In the pressure control of a hydraulic pump, a coil spring of 16.6 mm outside and 10.2 mm inside diameter has to push on the end of a 6 mm spool, and this part joins the two. Both lie in a 17.5 mm chamber; the spool comes through a 6 mm hole in its flat floor, has a 3.94 mm tip 3 mm long, and at rest its shoulder must be held level with the floor. The spool then moves up to 1.6 mm toward the spring, oil has to pass from one side of the part to the other, the force reaches 640 N, and 1,500 are needed a year.

The spring is far wider than the spool, so its force must be gathered from a ring of about 13 mm onto the 6 mm shoulder. A turned disc with a stepped front does this.

The disc is 16.5 mm across. That supports nearly the whole spring and leaves a 0.5 mm gap to the chamber's wall, through which oil passes as the spool moves. It is also wider than the 6 mm hole, so at rest it lies on the floor and holds the spool's shoulder level with it.

A 9.5 mm spigot, 4 mm long, centres the spring with 0.35 mm of play all round. It also thickens the middle from 3 to 7 mm, where the force turns inward. Shear at its edge is only 640 N / (π x 9.5 x 3 mm) = 7.1 MPa, so free-cutting steel needs no hardening. The 4 mm hole takes the spool's tip and keeps the two in line.

The part in OpenSCAD (millimetres):

```openscad
// Spring button.

$fn = 96;

CHAMBER_D = 17.5;
BUTTON_T = 3;
SPIGOT = 9.5;

SPOOL_TIP = 4;
BUTTON_OUTLINE = [
    [CHAMBER_D / 2 - 0.5, 0],
    [CHAMBER_D / 2 - 0.5, BUTTON_T],
    [SPIGOT / 2, BUTTON_T],
    [SPIGOT / 2, BUTTON_T + 3.5],
    [SPIGOT / 2 - 0.5, BUTTON_T + 4]
];

module button() {
    rotate_extrude()
        polygon(concat(
            [[SPOOL_TIP / 2, 0]],
            BUTTON_OUTLINE,
            [[SPOOL_TIP / 2, BUTTON_T + 4]]
        ));
}

button();
```
